- Inner side of a toy's right leg; it holds the wheel drive.
- Datum: wheel axle; x rearward, y up, depth outward from the face against the body.
- Axle 2.5 mm. Three gear pins, 2 × 14 mm, and then the motor follow at 12 mm steps on a line 78 degrees up from x. Gears are up to 18.7 mm across; a lid closes them at depth 13.8.
- Motor: 20.1 across, 15.1 over flats, 25 long, front at depth 9. The body has an opening for its rear.
- Screws: body at (−8, 43), (28, 42); outer shell at (−8.5, 53), (27.5, 51), (19.6, 12).
- Free roller, 10 × 5 mm, on a 2 mm pin at (14.5, −12).
- Wheel: 38 mm across, at depth 18.3 to 24.
- Toes and spur: their tongues, at y −4.1 to −1.5, stop against this part at depth 6.2 (toes, x −26 to −23) and 11.7 (spur, x 28.6 to 31.8).
- Battery box: lugs at x −21.5 to −17 and 17.5 to 23, y 2.2 to 4, reaching 1.6 in; a screw from below at x 17, depth −4.9.
- Wheel torque up to 0.18 N m. 100,000 a year.

Gear centres decide whether the drive runs, so I put all of them in one moulding: plate, gearbox case and motor cup together, in ABS. A separate gearbox would add a piece and more scatter between axle and motor.

The plate is 1.8 mm thick. Around the gears stands a wall with 20.4 mm clear inside, 0.8 mm more than the gears on each side. The motor sits in a cup that reaches 17.3 mm inward, with walls of about 1.3 mm and flats that stop the can from turning.

At 0.18 N m the first pin takes 180 / 9 = 20 N from the axle's gear and a third of that from the next, 27 N in all. Each pin is gripped in a 1.97 mm bore, the first over about 2 mm, and the lid holds its other end.

Slots take the battery box's lugs, and a block on the inner face takes its screw from below. A round guard at the foot shields the inner side of the wheel.

CAD program (CadQuery, mm):

```python
"""Leg plate right.

Drawn in the toy's place: x rearward, y up from the floor, z to the toy's left from its middle plane.
The wheel axle is at x 4, y 19, and the face against the body at z -23.5; depth runs from there toward -z.
The left plate is drawn first, with z positive, and then mirrored.
"""

import math
import cadquery as cq

WALL = 1.8
DRAFT = 1  # degrees
SLOPE = math.tan(math.radians(DRAFT))
CORNER_R = 0.6  # where walls meet on the inside
UPRIGHT = cq.Location(cq.Vector(0, 0, 0), cq.Vector(1, 0, 0), -90)  # points Z up in the side view
FAR = 300
PILOT_D, CLEAR_D, BOSS_D, WELL_D = 1.8, 2.5, 4.8, 5
SEAT = 1.6  # plastic under a screw's head
LEAD_IN = 0.3
PIN_TIGHT_D = 1.97
PIN_GRIP = 2.8
DC_MOTOR_D = 20.1  # can diameter
DC_MOTOR_FLATS = [15.1]  # thickness over the can's flats; none if it is round
DC_MOTOR_BODY = 25  # length of the can and its end cap
LEG_SCREWS = [(-4, 62), (32, 61)]  # from inside the trunk into the leg plates
LEG_Z = 23.5
THIGH = [(12, [(15, 43), (-5, 44.3), (-12.7, 50.3), (-15.5, 60), (-14, 74), (-7.5, 85), (9, 88.7), (26, 86), (38.5, 76), (41.5, 62), (34.5, 48.5)]),
         (50, [(14, 45.3), (-1.5, 45.8), (-10, 52.5), (-13.4, 64), (-11.4, 74), (-5.7, 81.5), (11, 85.3), (27.3, 81), (37.3, 70.3), (38, 58), (30.5, 47.7)])]
THIGH_CROWN = (8, 67), 48, 62
FOOT = [(12, [(-22.6, 10.5), (-22.6, 35.2), (8, 57.5), (27.8, 54.8), (28, 44.2), (30.2, 33.3), (36.4, 26.6), (36.4, 12), (10, 10)]),
        (56, [(-20.8, 12.3), (-21, 26), (9.5, 56.5), (26.4, 52.8), (26.6, 43.3), (28.6, 32.4), (35, 24.5), (35, 14), (10, 11.3)])]
FOOT_CORNERS = [0, 1, 2, 3, 6, 7]
FOOT_CROWN = (-14, 26), 54.5, 170
PLATE_Z = LEG_Z + WALL
SHELL_SCREWS = [(-4.5, 72), (31.5, 70), (23.6, 31)]
SHELL_SEAT_Z = LEG_Z + 2.2  # their heads lie below the plate's face
FOOT_Z = 39.2  # middle of toes and spur
TONGUE_Y, TONGUE_T = 14.9, 2.6  # toes and spur slide into slots in the foot on hooked tongues
TOE_TONGUE_W, SPUR_TONGUE_W = 19, 8
AXLE = (4, 19)
SOLE_OPENING = 19.8  # each way from the axle, at its outer end: 1 clear of the stretched tyre
AXLE_BORE_D = 2.7
GUARD, GUARD_R, SOLE_Y = (-3.4, 23.9), 20.1, (11.2, 12.5)  # the round guard under each leg plate; the sole before and behind the gearbox
HEEL, HEEL_Z, HEEL_BOSS_D = (18.5, 7), 29, 5  # a free roller behind each wheel carries the robot when it rears, so that it rolls back down
MODULE = 0.6
SMALL_TEETH = 10
LARGE_TEETH = 30
GEAR_GAP = MODULE * (SMALL_TEETH + LARGE_TEETH) / 2
GEAR_STEP = 2.8
GEAR_Z = 26
GEAR_LINE = 78  # from the axle up to the motor
GEARS_AT = cq.Location(cq.Vector(*AXLE), cq.Vector(0, 0, 1), GEAR_LINE)
MOTOR_X, MOTOR_Z = 4 * GEAR_GAP, 32.5
MOTOR_AT = GEARS_AT * cq.Location(cq.Vector(MOTOR_X, 0, 0))
MOTOR_D, MOTOR_FLATS, MOTOR_L = DC_MOTOR_D, DC_MOTOR_FLATS[0], DC_MOTOR_BODY
LID_Z = 37.3
CASE_W = 20.4
LID_SCREWS = [(2, -12.5), (2, 12.5), (62.5, 0)]
GEAR_PIN_Z = (23.6, 23.6, 24.6)
BOX_Y = (21.2, 35.6)
BOX_LUGS = [(-17.5, -13), (21.5, 27)]
TIE_SCREW, TIE_Y = (21, 18.6), (37.5, 44.3)  # x and z of the screws that tie both legs to the box, and the height of their bosses


def inset(points, by):
    """The outline moved inward."""
    turn = math.copysign(1, sum(a[0] * b[1] - a[1] * b[0] for a, b in zip(points, [*points[1:], points[0]])))
    out = []
    for a, b, c in zip([points[-1], *points[:-1]], points, [*points[1:], points[0]]):
        u, v = (cq.Vector(b) - cq.Vector(a)).normalized(), (cq.Vector(c) - cq.Vector(b)).normalized()
        move = cq.Vector(-u.y - v.y, u.x + v.x) * (turn * by / (1 + u.dot(v)))
        out.append((b[0] + move.x, b[1] + move.y))
    return out


def outline(points, z=0.0, corners=None):
    """A closed wire at height z: a polygon, or splines from corner to corner (by their numbers; none: one smooth curve)."""
    at = [cq.Vector(x, y, z) for x, y in points]
    if corners is None:
        return cq.Wire.makePolygon(at, close=True)
    if not corners:
        return cq.Wire.assembleEdges([cq.Edge.makeSpline(at, periodic=True, parameters=list(range(len(at) + 1)))])
    runs = [(at + at)[a:b + 1] for a, b in zip(corners, [*corners[1:], corners[0] + len(at)])]
    return cq.Wire.assembleEdges(
        [cq.Edge.makeLine(*run) if len(run) == 2 else cq.Edge.makeSpline(run, parameters=list(range(len(run)))) for run in runs])


def prism(points, z0, z1, slope=SLOPE, corners=None):
    """The outline at z0, drawn to z1 with draft."""
    return cq.Solid.makeLoft([outline(points, z0, corners), outline(inset(points, slope * abs(z1 - z0)), z1, corners)], True)


def block(x0, x1, y0, y1, z0, z1, slope=SLOPE):
    """A box that narrows from z0 to z1."""
    if not slope:
        return cq.Solid.makeBox(abs(x1 - x0), abs(y1 - y0), abs(z1 - z0), cq.Vector(min(x0, x1), min(y0, y1), min(z0, z1)))
    return prism([(x0, y0), (x1, y0), (x1, y1), (x0, y1)], z0, z1, slope)


def post(at, d, z0, z1, slope=SLOPE):
    """A boss or a core pin, d across at z0, that narrows toward z1."""
    base, length = cq.Plane((*at, z0), (0.6, 0.8, 0), (0, 0, z1 - z0)), abs(z1 - z0)
    solid = cq.Solid.makeCone(d / 2, d / 2 - slope * length, length) if slope else cq.Solid.makeCylinder(d / 2, length)
    return solid.moved(cq.Location(base))


def ball(at, top, r):
    """A sphere whose crown lies at height top."""
    sphere = cq.Solid.makeSphere(r, angleDegrees1=-90, angleDegrees2=90, angleDegrees3=360)
    return sphere.moved(cq.Location(cq.Plane((*at, top - r), (0, 0, -1), (0, 1, 0))))


def rod(at, d, z0, z1):
    return post(at, d, z0, z1, 0)


def pillar(at, d, face, root):
    """A boss that is d across at its face and grows toward its root in the wall."""
    return post(at, d, face, root, -SLOPE)


def pilot(at, mouth, floor, d=PILOT_D):
    """A cored hole for a tapping screw."""
    return post(at, d + 0.04, mouth, floor, 0.6 * SLOPE)


def pin_seat(at, d, mouth, floor):
    """A cored hole that grips a steel pin at its floor and widens toward a lead-in at its mouth."""
    way = math.copysign(1, mouth - floor)
    grip = floor + way * PIN_GRIP
    r = d / 2 + 0.7 * SLOPE * abs(mouth - grip)
    profile = [(0, floor), (d / 2, floor), (d / 2, grip), (r, mouth - way * LEAD_IN), (r + LEAD_IN, mouth), (0, mouth)]
    return turned(profile).moved(cq.Location(cq.Vector(*at)))


def slab(z0, z1):
    return block(-FAR, FAR, -FAR, FAR, z0, z1, 0)


def group(solids):
    """Several solids on one stack."""
    return cq.Workplane("XY").newObject(solids)


def level_edges(part, z):
    """The edges that lie level at height z."""
    return part.edges().filter(lambda edge: all(abs(edge.positionAt(t).z - z) < 1e-4 for t in (0, 0.4, 1)))


def rounded_at(solid, z, r=CORNER_R):
    """A pocket with a radius round its floor at height z."""
    return level_edges(cq.Workplane(obj=solid), z).fillet(r).val()


def stadium(length, width, z0, z1, slope=SLOPE):
    """A slot shape along X, from a centre at the origin to one at length, that narrows from z0 to z1."""
    end = width - 2 * slope * abs(z1 - z0)
    return (
        cq.Workplane("XY", origin=(length / 2, 0, z0))
        .slot2D(length + width, width)
        .workplane(offset=z1 - z0)
        .slot2D(length + end, end)
        .loft(ruled=True)
        .val()
    )


def turned(profile):
    """A solid of revolution about Z from its profile (radius, z)."""
    return cq.Workplane("XZ").polyline(profile).close().revolve(360, (0, 0, 0), (0, 1, 0)).val()


def along_y(x, z, solid):
    """A solid made about Z, stood upright at x."""
    return solid.moved(cq.Location(cq.Vector(x, 0, z)) * UPRIGHT)


def leg_body(levels, crown, wall, corners):
    """Thigh or foot: a drafted barrel under a spherical crown."""
    at, top, r = crown
    barrel = cq.Solid.makeLoft([outline(inset(points, wall), z - bool(wall) * (k == 0), corners) for k, (z, points) in enumerate(levels)], True)
    return barrel.intersect(ball(at, top - wall, r - wall)).clean()


def flatted(d, flats, z0, z1, slope=SLOPE):
    """A motor's section, round with two flats square to X, that narrows from z0 to z1."""
    return post((0, 0), d, z0, z1, slope).intersect(block(-flats / 2, flats / 2, -d, d, z0, z1, slope)).clean()


def stage_z(k):
    """Inner face of the k-th large gear from the axle."""
    return GEAR_Z + k * GEAR_STEP


def make_leg_plate_left():
    """The inner shell, which is also the gearbox's case and the motor's cup; it carries the wheel guard, the heel roller and the battery box."""
    back, (tie_x, tie_z), sole, above = MOTOR_Z - MOTOR_L, TIE_SCREW, SOLE_OPENING + 0.1, PLATE_Z + 1

    guard_area = block(-FAR, HEEL[0], 0, 10.4, 0, FAR, 0).fuse(block(AXLE[0] - sole - 1, HEEL[0], 0, 14, 0, FAR, 0)).clean()
    plan = (
        cq.Workplane(obj=leg_body(THIGH, THIGH_CROWN, WALL + 0.2, []))
        .union(leg_body(FOOT, FOOT_CROWN, WALL + 0.2, FOOT_CORNERS))
        .intersect(slab(LEG_Z, above))
        .union(post(GUARD, 2 * GUARD_R, LEG_Z, above).intersect(guard_area).clean())
        .union(stadium(7, HEEL_BOSS_D + 2, LEG_Z, above).moved(cq.Location(cq.Vector(*HEEL), cq.Vector(0, 0, 1), 90)))
    )

    walls = (
        group([block(AXLE[0] + s * 7, AXLE[0] + s * sole, y, y + 1.4, LEG_Z, LID_Z - 0.1) for s, y in zip((-1, 1), SOLE_Y)])
        .combine()
        .union(group([pillar(HEEL, HEEL_BOSS_D, HEEL_Z, LEG_Z + 1),
                      block(HEEL[0] - 0.8, HEEL[0] + 0.8, HEEL[1], SOLE_Y[1] + 0.7, LEG_Z + 1, HEEL_Z - 0.3)]))
        .union(group([pillar(at, WELL_D + 2.4, SHELL_SEAT_Z + SEAT, LEG_Z + 1) for at in SHELL_SCREWS]))
        .union(group([pillar(at, BOSS_D, LEG_Z + 9.5, LEG_Z + 1) for at in LEG_SCREWS]))
        .union(stadium(MOTOR_X + 2, CASE_W + 2.8, LEG_Z, LID_Z).moved(GEARS_AT))
        .union(group([pillar(at, BOSS_D - 0.4, LID_Z, LEG_Z + 1).moved(GEARS_AT) for at in LID_SCREWS]))
    )

    gear_room = (
        cq.Workplane(obj=stadium(MOTOR_X + 2, CASE_W, PLATE_Z, LID_Z + 1, -SLOPE))
        .cut(group([pillar((k * GEAR_GAP, 0), 4.2, stage_z(k - 1) - 0.35, LEG_Z + 1) for k in (2, 3)]))
    )
    gear_room = (
        level_edges(gear_room, PLATE_Z).fillet(CORNER_R)
        .cut(group([pillar((k * GEAR_GAP, 0), 4.2 + 0.8 * (k == 0), GEAR_Z - 0.35, LEG_Z + 1) for k in (0, 1)]))
    )

    plate = cq.Workplane(obj=slab(LEG_Z, PLATE_Z)).union(walls)
    plate = (
        level_edges(plate, PLATE_Z).filter(lambda edge: edge.Length() < FAR).fillet(CORNER_R)
        .intersect(plan)
        .union(walls)
        .union(group([block(x0, x1, TONGUE_Y + 0.05, TONGUE_Y + TONGUE_T - 0.05, LEG_Z, FOOT_Z - w / 2)
                      for x0, x1, w in ((-22, -19, TOE_TONGUE_W), (32.6, 35.8, SPUR_TONGUE_W))]))  # stops of toes and spur
        .union(block(tie_x - 2.5, tie_x + 2.5, TIE_Y[0] - 0.05, TIE_Y[1], LEG_Z + 0.5, tie_z - 2.5, 0.6 * SLOPE))
        .union(flatted(MOTOR_D + 3.2, MOTOR_FLATS + 3.2, LEG_Z, back - 1.3).moved(MOTOR_AT))
    )
    inner_face = plate.faces("|Z").filter(lambda face: abs(face.Center().z - LEG_Z) < 1e-4)
    roots = [edge for face in inner_face.vals() for wire in face.innerWires() for edge in wire.Edges()]
    return (
        plate.newObject(roots).fillet(CORNER_R)
        .cut(along_y(tie_x, tie_z, pilot((0, 0), TIE_Y[0] - 0.5, TIE_Y[1] + 1)))
        .cut(gear_room.val().moved(GEARS_AT))
        .cut(rounded_at(flatted(MOTOR_D + 0.05, MOTOR_FLATS + 0.05, back, above, -SLOPE * 0.6), back, 0.5).moved(MOTOR_AT))
        .cut(block(-3.6, 3.6, -8, 8, 0, back + 1, 0).moved(MOTOR_AT))  # for the terminals
        .cut(group([pin_seat((k * GEAR_GAP, 0), PIN_TIGHT_D, LID_Z, z if z > LEG_Z + 1 else LEG_Z - 0.1).moved(GEARS_AT)
                    for k, z in enumerate(GEAR_PIN_Z, 1)]))
        .cut(rod((0, 0), AXLE_BORE_D, 20, 30).moved(GEARS_AT))
        .cut(group([pilot(at, LID_Z, PLATE_Z + 0.5).moved(GEARS_AT) for at in LID_SCREWS]))
        .cut(group([post(at, WELL_D, 20, SHELL_SEAT_Z) for at in SHELL_SCREWS]))
        .cut(group([rod(at, CLEAR_D, 21, 30) for at in SHELL_SCREWS]))
        .cut(group([pilot(at, LEG_Z, LEG_Z + 8) for at in LEG_SCREWS]))
        .cut(pin_seat(HEEL, PIN_TIGHT_D, HEEL_Z, LEG_Z + 0.8))
        .cut(group([block(x0 - 0.15, x1 + 0.15, BOX_Y[0] - 0.1, BOX_Y[0] + 1.9, 20, PLATE_Z + 0.01, 0) for x0, x1 in BOX_LUGS]))
    )


piece = make_leg_plate_left()

result = piece.mirror("XY")
```
